Children hold, and stand on, the ends of steel pipes that stick out of a playground horse. Each end needs a soft cover, 800 a year.

Measure from the horse's wooden face. The pipe is 21.3 mm across and ends at 116 mm, with a 1 mm chamfer. A groove 6 mm wide and 1 mm deep is centred at 109 mm. At the wooden face, a steel disc 46 mm across and up to 5 mm thick surrounds the pipe, with screw heads or a weld on it that should be covered. The screw heads are domed, 9.5 mm across, with their centres 17.5 mm from the pipe's axis; they lie within a 44.5 mm circle and reach 6.75 mm from the wooden face. A three-year-old's hand must close round the cover, so where it is held it may be 35 mm thick at most in use. It must stay on when pulled and twisted, and stand sun, frost and rain.

The cover has to hold on a smooth pipe without glue. In EPDM rubber, which stands the weather, I mould the bore at 19.5 mm; the pipe stretches it by 9%. A bead that stands 1 mm into the bore snaps into the groove at 109 mm. A 3 mm hole in the end lets the air out as the grip is pushed on.

Ten ribs, cut into studs by eight flutes, give the hand a hold. They measure 28.5 mm as moulded and 29.8 on the pipe. A 34 mm knob keeps the hand from slipping off.

At the inner end the grip widens into a hollow collar, 48 mm outside and 45 inside, which stretches over the 46 mm disc and hides what is on it.

The rubber is red right through, so wear doesn't show. It is pressed between two halves that part along the axis, round a core that draws out at the collar.

The part in FreeCAD (millimetres):

```python
"""Grip."""

import FreeCAD as App
import Part
from FreeCAD import Vector

GROOVE_FROM = 4
GROOVE_W = 6
GROOVE_DEPTH = 1
GRIP_L, GRIP_D, GRIP_BORE, GRIP_END = 120, 26, 19.5, 4  # as moulded: the bar stretches the bore by 9%, and the ribs to 29.8
COLLAR_D, COLLAR_RIM, COLLAR_L = 48, 6.5, 16
KNOB_D, KNOB_L, KNOB_TAPER, GRIP_BLEND, VENT_D = 34, 10, 3, 2.5, 3
RIB_D, RIB_W, RIB_R, RIB_PITCH, RIBS = 28.5, 5, 1, 9, 10
FLUTE_R, FLUTE_DEPTH, FLUTES = 3, 1, 8
BEAD_R = 2  # the bead in the bore
BELL_D, BELL_RIM, BELL_L = 45, 5.5, 14.5  # the hollow collar is stretched over the flange, and covers weld and screws
RIBS_Z = (COLLAR_L + GRIP_L - KNOB_L - KNOB_TAPER) / 2


def circles(shape):
    """The circular edges of a shape."""
    return [e for e in shape.Edges if isinstance(e.Curve, Part.Circle)]


def grip_blank():
    """The grip's outside: collar, ribs cut into studs by flutes, and end knob."""
    half = Part.makePolygon([
        Vector(0, 0, 0),
        Vector(COLLAR_D / 2, 0, 0),
        Vector(COLLAR_D / 2, 0, COLLAR_RIM),
        Vector(GRIP_D / 2, 0, COLLAR_L),
        Vector(GRIP_D / 2, 0, GRIP_L - KNOB_L - KNOB_TAPER),
        Vector(KNOB_D / 2, 0, GRIP_L - KNOB_L),
        Vector(KNOB_D / 2, 0, GRIP_L),
        Vector(0, 0, GRIP_L),
        Vector(0, 0, 0),
    ])
    grip = Part.Face(half).revolve(Vector(0, 0, 0), Vector(0, 0, 1), 360)
    # all corners but the collar's open end
    grip = grip.makeFillet(GRIP_BLEND, [e for e in circles(grip) if e.Curve.Center.z > COLLAR_RIM / 2])

    rib = Part.makeCylinder(RIB_D / 2, RIB_W, Vector(0, 0, -RIB_W / 2))
    rib = rib.makeFillet(RIB_R, circles(rib))
    grip = grip.multiFuse(
        [rib.translated(Vector(0, 0, RIBS_Z + (i - (RIBS - 1) / 2) * RIB_PITCH)) for i in range(RIBS)]
    )

    flute = Part.makeCylinder(
        FLUTE_R,
        RIBS * RIB_PITCH,
        Vector(RIB_D / 2 + FLUTE_R - FLUTE_DEPTH, 0, RIBS_Z - RIBS * RIB_PITCH / 2),
    )
    flutes = [
        flute.rotated(Vector(0, 0, 0), Vector(0, 0, 1), (i + 0.5) * 360 / FLUTES) for i in range(FLUTES)
    ]
    return grip.cut(flutes)


def grip_hollow():
    """The grip's inside: the collar's bell, the bore with a bead that snaps into the bar's groove, and the vent."""
    bore_r = GRIP_BORE / 2
    bead_z = GRIP_L - GRIP_END - GROOVE_FROM - GROOVE_W / 2
    bead_h = (BEAD_R**2 - (BEAD_R - GROOVE_DEPTH) ** 2) ** 0.5  # half the bead's width at the bore
    bead_start = Vector(bore_r, 0, bead_z - bead_h)
    bead_end = Vector(bore_r, 0, bead_z + bead_h)
    bell = Part.makePolygon([
        Vector(0, 0, 0),
        Vector(BELL_D / 2, 0, 0),
        Vector(BELL_D / 2, 0, BELL_RIM),
        Vector(bore_r, 0, BELL_L),
        bead_start,
    ])
    bead = Part.Arc(bead_start, Vector(bore_r - GROOVE_DEPTH, 0, bead_z), bead_end).toShape()
    vent = Part.makePolygon([
        bead_end,
        Vector(bore_r, 0, GRIP_L - GRIP_END),
        Vector(VENT_D / 2, 0, GRIP_L - GRIP_END),
        Vector(VENT_D / 2, 0, GRIP_L),
        Vector(0, 0, GRIP_L),
        Vector(0, 0, 0),
    ])
    profile = Part.Wire(bell.Edges + [bead] + vent.Edges)
    return Part.Face(profile).revolve(Vector(0, 0, 0), Vector(0, 0, 1), 360)


result = grip_blank().cut(grip_hollow()).removeSplitter()
Part.show(result)
```
